Please design the seal under the cover of a belt drive in a robot's upper arm. It keeps dust and metal chips out; there is no liquid pressure. Some grease may reach it.

Origin: the elbow axis, in the plane of the cast rim; z up, mm. The rim is flat and 12 wide. Its outer edge is a 77 radius over the top. One side runs nearly straight down at x 76. The other passes x -72 at z -63, sweeps in round (-73, -165) at a 50 radius, and goes down at x -23. Both end at a shoulder at z -203, and no rim crosses between them there.

M4 cover screws pass at (0, 70), (±67, 20), (-65, -61), (70, -63), (-26, -132), (69, -133), (-16, -191), (69, -191). The cover is printed plastic and bends if pressed hard. It leaves 0.8 between itself and the rim, and its lower edge stands 0.6 off the shoulder. 100 a year.

A flat rim and a small series call for a flat gasket, laser-cut from 1 mm NBR sheet. NBR stands the grease, and cutting needs no tool. In the 0.8 mm gap it is squeezed by a fifth, enough against dust without bending a plastic cover between its screws.

The band is only 4.5 mm wide, which keeps the force low. It runs half a millimetre inside the rim's outer edge, so nothing shows and chips are stopped at the outside.

Round each screw the band grows into an 11 mm pad with a 4.5 mm hole. The pads support the cover where the screws pull, and the nine screws hold the limp strip in place during assembly.

At the foot there is no rim to press on, so the gasket is a horseshoe with open ends. It stops 0.6 mm above the shoulder. The cover's own edge doesn't close that side: it stops at the same height and leaves a slit 0.6 mm wide and 98 mm long, through which dust and fine chips would reach the belt. So the shoulder and the cover's edge are wiped free of grease, and once the cover is screwed on, the whole slit is filled with a bead of silicone sealant. The bead is at least 3 mm deep, and at both ends it goes down to the rim, where it meets the gasket. It is cut through when the cover has to come off, and laid anew afterwards.

CAD program (CadQuery, mm):

```python
"""Belt gasket, drawn flat: the elbow axis is at (0, 448), so y here is the brief's z + 448; z = 0 here lies on the rim."""

import math
import cadquery as cq

UPPER_ARM = 448
CLEARANCE = {3: 3.4, 4: 4.5, 5: 5.5, 6: 6.6, 8: 9, 10: 11, 12: 13.5}


def tangents(circles):
    """The straights (start, end) between circles (u, v, r); r is positive where the outline turns left."""
    runs = []
    for (u0, v0, r0), (u1, v1, r1) in zip(circles, [*circles[1:], circles[0]]):
        heading = math.atan2(v1 - v0, u1 - u0) - math.asin((r1 - r0) / math.hypot(u1 - u0, v1 - v0))
        x, y = math.sin(heading), -math.cos(heading)
        runs.append(((u0 + x * r0, v0 + y * r0), (u1 + x * r1, v1 + y * r1)))
    return runs


def outline(circles, inset=0):
    """Lines and arcs round the circles, moved to the left by inset."""
    runs = tangents([(u, v, r - inset) for u, v, r in circles])
    wire = cq.Workplane("XY").moveTo(*runs[0][0])
    for (_, end), (onward, _) in zip(runs, [*runs[1:], runs[0]]):
        wire = wire.lineTo(*end).tangentArcPoint(onward, relative=False)
    return wire.close()


def discs(points, d):
    return cq.Workplane("XY").pushPoints(points).circle(d / 2)


GASKET_T = 1


def gasket(circles, inset, foot, screws, size):
    """A flat gasket under a cover's rim, cut off straight at the foot."""
    opening = (
        outline(circles, inset + 4.5)
        .extrude(GASKET_T)
        .cut(discs(screws, CLEARANCE[size] + 6.5).extrude(GASKET_T))
    )
    window = (
        cq.Workplane("XY")
        .box(200, 560 - foot, GASKET_T, centered=(True, False, False))
        .translate((0, foot, 0))
    )
    return (
        outline(circles, inset)
        .extrude(GASKET_T)
        .intersect(window)
        .cut(opening)
        .cut(discs(screws, CLEARANCE[size]).extrude(GASKET_T))
    )


J3 = (0, UPPER_ARM)
FORK_Z = 245
FORK = [(51, 200, 25), (*J3, 77), (5, 385, 77), (-73, 283, -50), (2, 200, 25)]
UPPER_COVER_SCREWS = [(0, 518), (-67, 468), (67, 468), (-65, 387), (70, 385), (-26, 316), (69, 315), (-16, 257), (69, 257)]

# open at the foot, where no rim crosses; a bead of silicone from end to end closes the slit under the cover
result = gasket(FORK, 0.5, FORK_Z + 0.6, UPPER_COVER_SCREWS, 4)
```
